Twenty of these gears a year swing the fingers of a robot hand sideways, each fixed to a cross-shaped carrier and driven at half speed by an 18-tooth, module 1 stub-tooth bevel pinion at right angles (pressure angle 20°, addendum 0.7 mm before a profile shift of +0.2), with up to 3.2 N m on the gear. Distances run back from the point where the axes cross: the carrier's arm is a hexagon 6.02 mm across flats, its corners rounded to 1.1 mm, from 13.5 to 19 mm, with a dimple in one flat at 16.6, and a fixed bearing flange starts at 19. In front turns an idler gear with a radius of 15.9 mm at 7.2, narrowing to 14.4 at 10.2, whose 16 mm thrust flange ends at 13.5 and pushes back with about 250 N; a 2.5 mm stop pin must be carried at 9.5 mm radius, opposite the dimple and parallel to the axis, to reach parts on both sides, and nothing may pass a radius of 19 mm.

Half speed from 18 teeth means 36, a pitch diameter of 36 mm and 36.4 mm over the tips. The idler fills the space in front, so the gear is a cup. Its teeth stand on a rim that passes the idler by about 0.4 mm, and its floor at 13.5 mm is the idler's thrust face.

The blank is turned from 16MnCr5, and the teeth are milled and then hardened. The hexagonal bore is wire-cut to size after that, as hardening can move it by as much as its press. The tooth load at peak is about 3.2 N m / 17 mm = 190 N on a 2.3 mm face.

A hub 24 mm across runs back to 18.8 mm, 0.2 mm short of the bearing flange. Its hexagonal bore is 6.00 mm, a 0.02 mm press on the arm, and carries the torque without a key. An M3 set screw enters through the hub at 16.6 mm and sits in the dimple, so the thrust doesn't rest on the press fit alone. The stop pin's hole is opposite the screw, with 1.2 mm of wall outside it.

The part in FreeCAD (millimetres):

```python
"""Spread bevel. Pressed on the cross; its set screw sits in a dimple there, and holds the thrust of the whole stack."""

import math
import FreeCAD as App
import Part
from FreeCAD import Vector

RELIEF = 0.2
LEAD_IN = 0.3
PIN_ROOM = 0.02  # a pin is bonded into one of its holes with retaining compound, and slips into the others
BEVEL_BACKLASH, PRESSURE_ANGLE = 0.025, 20
OUTER_FORM = (1, 0.7)
TIP_RELIEF = (0.01, 0.4)  # depth and height; each pair is lapped together before it is fitted
OUTER_WHEEL = (36, 18, -0.2, 2.3, *OUTER_FORM)
BUSH_FLANGE = 0.8
IDLER_WEB = 3
SEAT_FLATS, SEAT_R = {"spread": 11, "crank": 7.5, "cross": 6}, 1.1  # each of these hubs is pressed on a milled hexagon, up to a shoulder
INNER_IDLER_FRONT = 5.9
IDLER_STEP = IDLER_WEB + BUSH_FLANGE
SPREAD_WHEEL_FRONT = INNER_IDLER_FRONT + 2 * IDLER_STEP
CUP_WALL, CUP_FLOOR_R, CUP_RIM, SPREAD_HUB_D, SPREAD_HUB_END, SPREAD_SCREW_AT = 10.5, 11, (12, 14.4), 24, 18.8, 16.6  # the spread bevel is a cup over both idlers
STOP_D = 2.5
STOP_R = 9.5
X, Y, Z = Vector(1, 0, 0), Vector(0, 1, 0), Vector(0, 0, 1)


def polar(r, degrees):
    return r * math.cos(math.radians(degrees)), r * math.sin(math.radians(degrees))


def outline(points):
    """A face through corners."""
    return Part.Face(Part.makePolygon(points + points[:1]))


def spin(profile):
    """Revolves corners (r, z) about the z axis."""
    return outline([Vector(r, 0, z) for r, z in profile]).revolve(Vector(), Z, 360)


def seat_section(name):
    """The hexagon by which a hub is driven; it has a corner on +x."""
    return outline([Vector(*polar(SEAT_FLATS[name] / math.sqrt(3), 60 * k), 0) for k in range(6)])


def bevel_cone(gear):
    """Pitch angle, cone distance, addendum and the small end's scale."""
    teeth, mate, shift, face, module, addendum = gear
    distance = module * math.hypot(teeth, mate) / 2
    return math.atan2(teeth, mate), distance, (addendum + shift) * module, 1 - face / distance


def spline(points):
    curve = Part.BSplineCurve()
    curve.interpolate(points)
    return curve.toShape()


def bevel_gap(gear):
    """Half a tooth gap at the large end, as (width, height over the pitch cone): its root, then points of the spherical involute with its tip relief."""
    teeth, _, shift, _, module, stub = gear
    pitch, distance, addendum, _ = bevel_cone(gear)
    angle, (relief, relieved) = math.radians(PRESSURE_ANGLE), TIP_RELIEF
    base, foot = math.asin(math.sin(pitch) * math.cos(angle)), addendum - 2 * stub * module

    def involute(cone):
        cone = max(cone, base)
        return math.acos(min(math.cos(cone) / math.cos(base), 1)) / math.sin(base) - math.acos(min(math.tan(base) / math.tan(cone), 1))

    flank = []
    for height in (foot + (addendum + 0.3 - foot) * k / 8 for k in range(9)):
        cone = pitch + math.atan(height / distance)
        thinned = BEVEL_BACKLASH + 2 * relief * max(1 + (height - addendum) / relieved, 0) ** 2
        half = (math.pi / 2 - 2 * shift * math.tan(angle) + thinned / module) / teeth + involute(cone) - involute(pitch)
        x, y, z = math.sin(cone) * math.cos(half), math.sin(cone) * math.sin(half), math.cos(cone)
        reach = distance / (x * math.sin(pitch) + z * math.cos(pitch))
        flank.append((y * reach, (x * math.cos(pitch) - z * math.sin(pitch)) * reach))
    edge = spline([Vector(w, h, 0) for w, h in flank])
    slope = edge.tangentAt(edge.FirstParameter)
    return [(0, flank[0][1] - flank[0][0] * min((1 - max(slope.x, 0)) / slope.y, math.cos(pitch))), *flank]


def bevel_rim(gear, front, back):
    """Corners (r, z) of the blank: front face, front cone, tips, back cone, back face."""
    pitch, distance, addendum, small = bevel_cone(gear)
    r, z = distance * math.sin(pitch) + addendum * math.cos(pitch), distance * math.cos(pitch) - addendum * math.sin(pitch)
    return [(r * small - (front - z * small) / math.tan(pitch), front), (r * small, z * small), (r, z), (r - (back - z) / math.tan(pitch), back)]


def bevel_phase(gear):
    """Pinions have a gap on +x, wheels a tooth."""
    return 180 / gear[0] if gear[0] > gear[1] else 0


def cut_bevel_teeth(blank, gear):
    pitch, distance, _, small = bevel_cone(gear)
    root, *flank = bevel_gap(gear)
    along = Vector(math.sin(pitch), 0, math.cos(pitch))
    outward = Vector(math.cos(pitch), 0, -math.sin(pitch))
    sections = []
    for size in (small - 0.7 / distance, 1 + 0.15 / distance):
        a = [(along * distance - Y * w + outward * h) * size for w, h in flank]
        b = [(along * distance + Y * w + outward * h) * size for w, h in flank]
        low = (along * distance + outward * root[1]) * size
        sections.append(Part.Wire([
            spline(a),
            Part.LineSegment(a[-1], b[-1]).toShape(),
            spline(b[::-1]),
            Part.Arc(b[0], low, a[0]).toShape(),
        ]))
    gap = Part.makeLoft(sections, True, True)
    return blank.cut([gap.rotated(Vector(), Z, bevel_phase(gear) + 360 * k / gear[0]) for k in range(gear[0])])


def tube_end(outside, bore, z, lead_in=LEAD_IN):
    """Corners of a shank's end at z, with a lead-in outside."""
    return [(outside / 2, z - lead_in), (outside / 2 - lead_in, z), (bore / 2, z)]


SPREAD_RIM = bevel_rim(OUTER_WHEEL, CUP_WALL, CUP_RIM[0])
SPREAD_WHEEL = [(SEAT_FLATS["cross"] / 2 - RELIEF, SPREAD_WHEEL_FRONT), (CUP_FLOOR_R, SPREAD_WHEEL_FRONT), *SPREAD_RIM, *tube_end(2 * SPREAD_RIM[-1][0], SPREAD_HUB_D, CUP_RIM[1], lead_in=0.6),
                *tube_end(SPREAD_HUB_D, SEAT_FLATS["cross"] - 2 * RELIEF, SPREAD_HUB_END)]


def spread_bore():
    section = seat_section("cross").rotated(Vector(), Z, 90).translated(Z * SPREAD_WHEEL_FRONT)
    bore = section.extrude(Z * (SPREAD_HUB_END - SPREAD_WHEEL_FRONT))
    return bore.makeFillet(SEAT_R, [e for e in bore.Edges if e.BoundBox.ZLength > 1])


# the seam of the blank lies in a tooth gap, so that it splits no tooth
part = spin(SPREAD_WHEEL).rotated(Vector(), Z, bevel_phase(OUTER_WHEEL))
part = cut_bevel_teeth(part, OUTER_WHEEL)
part = part.cut(spread_bore())
part = part.cut(Part.makeCylinder(3 / 2, SPREAD_HUB_D / 2 + 1, Vector(-SPREAD_HUB_D / 2 - 1, 0, SPREAD_SCREW_AT), X))  # M3 set screw
part = part.cut(Part.makeCylinder((STOP_D + PIN_ROOM) / 2, SPREAD_HUB_END - SPREAD_WHEEL_FRONT, Vector(STOP_R, 0, SPREAD_WHEEL_FRONT)))

result = part
Part.show(result)
```
